A grease drilling in a gripper's steel jaw comes out in the finger groove and has to be shut for good, against grease from a hand gun and chips from outside. The hole is reamed to 4 mm, 8 deep from the groove's floor, and a 2.5 mm cross drilling that must stay open has its axis 6.8 mm below that floor; the groove is 10 mm wide and 3.4 deep, and the finger above is relieved over it. With three jaws to a gripper, 1,200 are needed a year.

A press fit shuts the hole with no thread and no sealant. The shank is 4.03 mm in the 4 mm hole and 4.5 long. It ends 1 mm above the cross drilling, whose upper edge lies 5.55 mm down, so grease still gets through. A small cone at its tip, 0.5 mm long and 0.3 mm a side, starts it straight.

The head is 7.4 mm across. It stops the plug at the right depth, covers the hole's edge and leaves 1.3 mm to each side of the groove. It rises 2.2 mm, below the groove's 3.4, and its domed top gives chips no corner to lodge in.

Stainless 303 turns freely and resists rust. The shank is turned from bar, and the dome in a second collet.

The model, in CadQuery:

```python
"""Domed plug."""

import math

import cadquery as cq

LEAD = 0.5  # lead-in chamfers
SMALL_LEAD = 0.3
GREASE_D = 4
DOME_D, DOME_RIM, DOME_H, PLUG_L, PLUG_PRESS = 7.4, 0.8, 2.2, 4.5, 0.03
DOME_R = ((DOME_D / 2) ** 2 + (DOME_H - DOME_RIM) ** 2) / (2 * (DOME_H - DOME_RIM))

shank = (GREASE_D + PLUG_PRESS) / 2
half_angle = math.asin(DOME_D / 2 / DOME_R) / 2
dome_mid = (DOME_R * math.sin(half_angle), DOME_H - DOME_R * (1 - math.cos(half_angle)))

plug = (
    cq.Workplane("XZ")
    .moveTo(0, DOME_H)
    .lineTo(0, -PLUG_L)
    .lineTo(shank - SMALL_LEAD, -PLUG_L)
    .lineTo(shank, LEAD - PLUG_L)
    .lineTo(shank, 0)
    .lineTo(DOME_D / 2, 0)
    .lineTo(DOME_D / 2, DOME_RIM)
    .threePointArc(dome_mid, (0, DOME_H))
    .close()
    .revolve(360, (0, 0, 0), (0, 1, 0))
)

result = plug
```
